At its lower end a parasol's stay hinges on a 14 mm pin, and the thin tube needs something solid inside it there.

The tube is aluminium, 60 x 30 mm outside, with a barrel-shaped bore of 55 x 25 (flank radius 117.5, corners 5.5). The walls at the pin are 2.5 mm thick. Measured from the pin, the tube ends 20 mm below. Two flanged bushes enter from the sides through 16 mm holes in the tube; each is 11 mm long behind its flange. The bracket's cheeks are 32.6 mm apart, so nothing may stand out from the tube's sides except the 1 mm flanges.

The stay pulls when the canopy hangs on it and pushes with up to 6.1 kN in a gust from below. Rain runs down the tube. One per parasol, 600 a year.

On the tube's walls alone, the bushes would press with 6,100 / (2 x 2.5 x 16) = 76 MPa, and the load reverses, so the holes would wear oval. A solid filling lets each bush bear over nearly its full 11 mm, which brings this down to about 18 MPa, provided that the filling can hand its share of the force on to the tube.

Loose in the bore, with only the 6 mm pin to tie it to the tube, the block couldn't. Even if bushes and pin shared the force evenly, the holes in the walls would see 6,100 / (2 x 2.5 x (16 + 6)) = 55 MPa, and with a slack pin the full 76. So bore and block are degreased, and the block is bedded in epoxy over its whole 60 mm, which fills the play. On some 8,000 mm² the glue then carries 6,100 / 8,000 = 0.8 MPa, which is little for epoxy. Bushes and pin go in while it is wet, to line up the holes, and the bushes are wiped clean inside. As the glue also shuts the rain's way out, the tube's designer is asked for a 4 mm drain hole in its lower edge, centred 44 mm above the hinge. That is just above the block, so the hole is cleared of any glue before it sets.

The part is a block of 6061-T6, milled to the bore's shape with 0.3 mm of play a side, drilled in a jig and anodised against the wet. It ends flush with the tube, 20 mm below the pin, and reaches 40 mm above it. The 16 mm cross hole seats both bushes.

A 6 mm pin through tube and block, 24 mm above the hinge, keeps the block in place. At that spot 13 mm of metal remains on each side of it, toward the bush hole and toward the block's upper end.

The part in OpenSCAD (millimetres):

```openscad
// Stay plug. The origin is on the hinge pin's axis, midway across the tube; x runs down the stay.

$fn = 96;

STAY_BORE = [55, 25, 117.5, 5.5];  // depth, width, flank radius, corner radius
PLAY = 0.3;  // a side, between a profile and what slides on or into it; here epoxy fills it
PIVOT_BUSH = [14.05, 16, 22, 1, 12];  // bore, seat, flange, its thickness, overall length
BORE = PIVOT_BUSH[1];
STAY_OVERHANG = 20;
FOOT_PLUG = 40;  // up the stay from its lower pivot
FOOT_PIN = 24;

// A bar along x, with bulging flanks and rounded corners.
module barrel(section, start, end, inset = 0) {
    depth = section[0];
    width = section[1];
    flank = section[2];
    corner = section[3] - inset;

    translate([start, 0, 0])
        rotate([90, 0, 90])
            linear_extrude(end - start)
                offset(r = corner) offset(delta = -corner)
                    intersection() {
                        square([width, depth - 2 * inset], center = true);
                        for_flank(flank - inset, width / 2 - flank);
                        for_flank(flank - inset, flank - width / 2);
                    }
}

// The disc whose edge is one flank, centred at y.
module for_flank(r, y) {
    translate([y, 0]) circle(r, $fn = 720);
}

// Through holes along y, at [x, z].
module cross_holes(d, places) {
    for (p = places)
        translate([p[0], 0, p[1]])
            rotate([90, 0, 0])
                cylinder(h = 200, d = d, center = true);
}

module plug() {
    difference() {
        barrel(STAY_BORE, -FOOT_PLUG, STAY_OVERHANG, PLAY);
        cross_holes(6, [[-FOOT_PIN, 0]]);
        cross_holes(BORE, [[0, 0]]);
    }
}

plug();
```
